This part locks a hand-turned spindle at equal angles, within 25 seconds of arc, by entering notches in a plate. Distances count from the spindle's axis. The plate's rim is at 88 mm; its notches are 11 mm wide there, 10 mm deep, and narrow by 10 degrees a side. Plate and mask together reach 8 mm to either side of the part's own axis, and the mask's rim is at 88.75 mm.

The part slides in a 20 mm housing bore that starts at 92 mm, and a stop at 154 mm ends its way out. A spring 10 mm in diameter and 69 mm long when seated bears on a seat at 170 mm and pushes with 150 to 208 N. A gear of module 1.25, 20 teeth and 14 mm width draws it back 8 mm; the gear's axis is at 130 mm, 21.25 mm to the side. Cutting puts 2.35 kN sideways on the nose. Yearly need: 600.

Any play at the nose becomes angle: at 85 mm radius, 0.005 mm is 12 seconds. So the body is ground to 0.005 mm of play in its own bore, and the nose is a wedge with the notch's 10 degree flanks. Seated, its tip is at 82 mm, 6 mm into the notch and 4 mm short of the root, so the flanks always touch first.

The body is 64 mm long and ends at 146 mm, which leaves the 8 mm of travel to the stop. Drawn back, the nose clears the mask by 1.25 mm.

Seven rack gaps are milled in one side. Their straight teeth also keep the wedge from turning.

The spring sits in a hole 10.5 mm wide and 45 mm deep. That leaves 1.9 mm of steel under the rack, the thinnest place. A 3 mm hole through the nose lets air and oil escape.

16MnCr5 is turned and milled, then case-hardened and ground for wear on flanks and teeth.

The part in FreeCAD (millimetres):

```python
"""Plunger. z runs from the nose to the spring; the rack faces +x."""

from math import pi, radians, tan

import FreeCAD as App
import Part
from FreeCAD import Vector

PLUNGER_FIT = 0.005
PLATE_D = 176
NOTCH_W = 11
WEDGE = 10
PLUNGER_D = 20
PLUNGER_L = 64
NOSE_AT = 82
NOSE_L = 15
NOSE_ROUND = 4
SPRING_SEAT = 10.5
SPRING_DEPTH = 45
VENT_D = 3
RACK_MODULE = 1.25
RACK_GAPS = range(-4, 3)
RACK_BACKLASH = 0.1
GEAR_AT = 130


def slope(angle):
    return tan(radians(angle))


def prism(points):
    """A profile of corners (x, z), extruded across the whole plunger along y."""
    corners = [Vector(x, -PLUNGER_D, z) for x, z in points]
    face = Part.Face(Part.makePolygon(corners + corners[:1]))
    return face.extrude(Vector(0, 2 * PLUNGER_D, 0))


def blind_hole(d, depth):
    return Part.makeCylinder(d / 2, depth, Vector(0, 0, PLUNGER_L - depth))


def notch_width(radius):
    return NOTCH_W - 2 * (PLATE_D / 2 - radius) * slope(WEDGE)


RACK_AT = [GEAR_AT - NOSE_AT + k * pi * RACK_MODULE for k in RACK_GAPS]


def nose_flat():
    """What is cut away beside the plunger's wedge; its flank matches the notch's."""
    flank = [(notch_width(NOSE_AT + z) / 2, z) for z in (NOSE_L, -NOSE_L)]
    flat = prism(flank + [(PLUNGER_D, -NOSE_L), (PLUNGER_D, NOSE_L)])
    corner = Vector(flank[0][0], 0, flank[0][1])
    return flat.makeFillet(NOSE_ROUND, [e for e in flat.Edges if e.CenterOfMass.distanceToPoint(corner) < 0.01])


def rack_gap(z):
    mouth = pi * RACK_MODULE / 2 + RACK_BACKLASH + 2 * RACK_MODULE * slope(20)
    depth = 2.25 * RACK_MODULE
    root = mouth - 2 * depth * slope(20)
    outside = PLUNGER_D / 2
    return prism([
        (outside, z - mouth / 2),
        (outside, z + mouth / 2),
        (outside - depth, z + root / 2),
        (outside - depth, z - root / 2),
    ])


plunger = Part.makeCylinder((PLUNGER_D - PLUNGER_FIT) / 2, PLUNGER_L)
plunger = plunger.makeChamfer(1, [e for e in plunger.Edges if e.CenterOfMass.z < 0.01])
plunger = plunger.makeChamfer(0.5, [e for e in plunger.Edges if e.CenterOfMass.z > PLUNGER_L - 0.01])

flat = nose_flat()
plunger = plunger.cut(flat)
plunger = plunger.cut(flat.mirror(Vector(0, 0, 0), Vector(1, 0, 0)))
for z in RACK_AT:
    plunger = plunger.cut(rack_gap(z))

plunger = plunger.cut(blind_hole(SPRING_SEAT, SPRING_DEPTH))
plunger = plunger.cut(blind_hole(VENT_D, PLUNGER_L))  # lets air and oil out of the spring's room

result = plunger
Part.show(result)
```
